This cover closes one face of a two-finger gripper and keeps hands away from its lead screw and cranks; 200 are made a year, in a mould that must open without slides. Heights count from the middle of the gripper's 6 mm frame and lengths forward from the rear M3 screw on the centre line, whose seat is 17 mm high; three more seats are 8.5 mm high, one on the centre line at 68 mm and two at 10 mm, 44.5 mm to each side. Under the cover lie a motor mount, 30 mm wide and 17 mm high from −5 to 19 mm, outer links that swing at up to 7.8 mm height from pivots at 35 mm, 25 mm to each side, and inner links that swing forward and outward at up to 12 mm height from pivots at 84.5 mm, 9.5 mm to each side, with eyes of 6 mm radius. Behind the cover, from −8 mm back, stand the two cheeks of the gripper's bracket, 14 mm high and from 7 to 46 mm to each side; they cover the gap under its rear edge.

The links must swing out from under the cover, so its rim can't rest on the frame. I set the rim at 8.5 mm, 0.7 mm above the outer links, and let four screw bosses carry the shell. Behind the outer links, where nothing moves, skirts come down to 0.5 mm from the frame and close the gap.

In front the wall is notched to 12.5 mm for the thicker inner links. A 6 mm rib stays between them, 7 mm from their eyes, and 3.8 mm from the links when the fingers are shut. Another notch fits over the motor mount.

It is moulded in PC-ABS, coloured right through, so it needs no paint. The roof is 2 mm thick and the sides are up to 2.8 mm. The sides lean inward toward the roof, and notches, bosses and screw wells all taper along the one direction in which the mould opens, so no slides are needed. Each screw sits at the bottom of a well on a 3 mm floor. The outer top edge is rounded to 4 mm for hands, and the inner corners to 1.5 mm.

The part in CadQuery (millimetres):

```python
"""Upper shell. z = 0 is the middle of the frame, y looks forward, and the rear screw stands at y = 44."""

import math
import cadquery as cq

CLEAR = {2: 2.4, 2.5: 2.9, 3: 3.4, 4: 4.5, 6: 6.6}
MOULD_DRAFT = 0.6
FLUTE = 6.2
MOUNT_HALF = 17
MOUNT_WIDTH = 15
MOUNT_BACK = 39
LUG_HALF = 8.5
LUG_R = 5
LINK = 80
INNER_ROOT = (9.5, 128.5)
SHELL_TOP, SHELL_WALL, SHELL_RIM, SHELL_NOTCH, SHELL_RIB, SHELL_BLEND = 28, 2, 8.5, 12.5, 6, 4
SHELL_INNER_BLEND = 1.5  # where the walls meet each other and the roof
SKIRT, SKIRT_FROM, SKIRT_TO = 5, 40, 62  # behind the outer links the rim comes down to the frame: its height, and where it starts in x and ends in y
SHELL_LEVELS = [(SHELL_RIM, [(46, 36.5), (53, 45), (53, 103), (28, 143)]), (20, [(43, 37), (49, 44), (49, 107), (27, 142)]), (SHELL_TOP, [(33, 44), (37, 48), (41, 114), (25, 137)])]
SHELL_SCREWS = [(0, 44, MOUNT_HALF), (0, 112, LUG_HALF), (-44.5, 54, LUG_HALF), (44.5, 54, LUG_HALF)]  # x, y, height of the seat


def rounded(points, z, radius=5):
    """A closed wire at height z through (x, y) corners, all rounded."""
    wire = cq.Wire.makePolygon([cq.Vector(x, y, z) for x, y in points], close=True)
    return wire.fillet2D(radius, wire.Vertices())


def mirrored(half):
    return [*half, *[(-x, y) for x, y in reversed(half)]]


def tapered(diameter, z0, z1):
    """A boss or pin of a moulding, which widens from z0 to z1."""
    height = z1 - z0
    wide = diameter / 2 + height * math.tan(math.radians(MOULD_DRAFT))
    return cq.Workplane(obj=cq.Solid.makeCone(diameter / 2, wide, height, cq.Vector(0, 0, z0)))


def shell_body(wall):
    sections = [rounded(mirrored(points), z) for z, points in SHELL_LEVELS]
    if wall:
        sections = [section.offset2D(-1.4 * wall)[0] for section in sections]
    body = cq.Workplane(obj=cq.Solid.makeLoft(sections, True))
    if wall:
        above = cq.Workplane("XY", origin=(0, 0, SHELL_TOP - wall)).rect(400, 400).extrude(10)
        crease = SHELL_LEVELS[1][0]
        body = body.cut(above)
        body = body.edges().filter(lambda e: abs(e.Center().z - crease) < 0.1).fillet(SHELL_INNER_BLEND)
    return body.faces(">Z").edges().fillet(SHELL_INNER_BLEND if wall else SHELL_BLEND)


def shell_skirt():
    """The skirt on the +x side."""
    outline = rounded(mirrored(SHELL_LEVELS[0][1]), SHELL_RIM)
    band = cq.Face.makeFromWires(outline, [outline.offset2D(-SHELL_WALL)[0]])
    corners = [(SKIRT_FROM, -SKIRT_TO), (2 * SKIRT_FROM, -SKIRT_TO), (2 * SKIRT_FROM, SKIRT_TO), (SKIRT_FROM, SKIRT_TO)]
    window = cq.Wire.makePolygon([cq.Vector(x, y, SHELL_RIM) for x, y in corners], close=True)
    top = band.intersect(cq.Face.makeFromWires(window)).Faces()[0].outerWire()
    draft = SKIRT * math.tan(math.radians(2 * MOULD_DRAFT))
    bottom = top.offset2D(-draft, "intersection")[0].moved(cq.Location(cq.Vector(0, 0, -SKIRT)))
    return cq.Workplane(obj=cq.Solid.makeLoft([top, bottom]))


room = shell_body(SHELL_WALL)
pillar = tapered(2 * LUG_R - 0.4, 0, SHELL_TOP)
for seat in SHELL_SCREWS:
    room = room.cut(pillar.translate(seat))

skirt = shell_skirt()
shell = shell_body(0).cut(room).union(skirt).union(skirt.mirror("YZ"))

notches = [((0, MOUNT_BACK), 2 * MOUNT_WIDTH + 0.8, 24, MOUNT_HALF)]  # for the motor's mount
notches += [((side * (LINK + SHELL_RIB) / 2, INNER_ROOT[1] + 21), LINK, 60, SHELL_NOTCH) for side in (-1, 1)]  # for the inner links, with a rib between them
for (x, y), width, length, height in notches:
    draft = 2 * height * math.tan(math.radians(2))
    notch = (
        cq.Workplane("XY", origin=(x, y, 0))
        .rect(width + draft, length + draft)
        .workplane(offset=height)
        .rect(width, length)
        .loft()
    )
    shell = shell.cut(notch)

well = tapered(CLEAR[3], 0, 3).union(tapered(FLUTE, 3, SHELL_TOP))
for seat in SHELL_SCREWS:
    shell = shell.cut(well.translate(seat))

result = shell
```
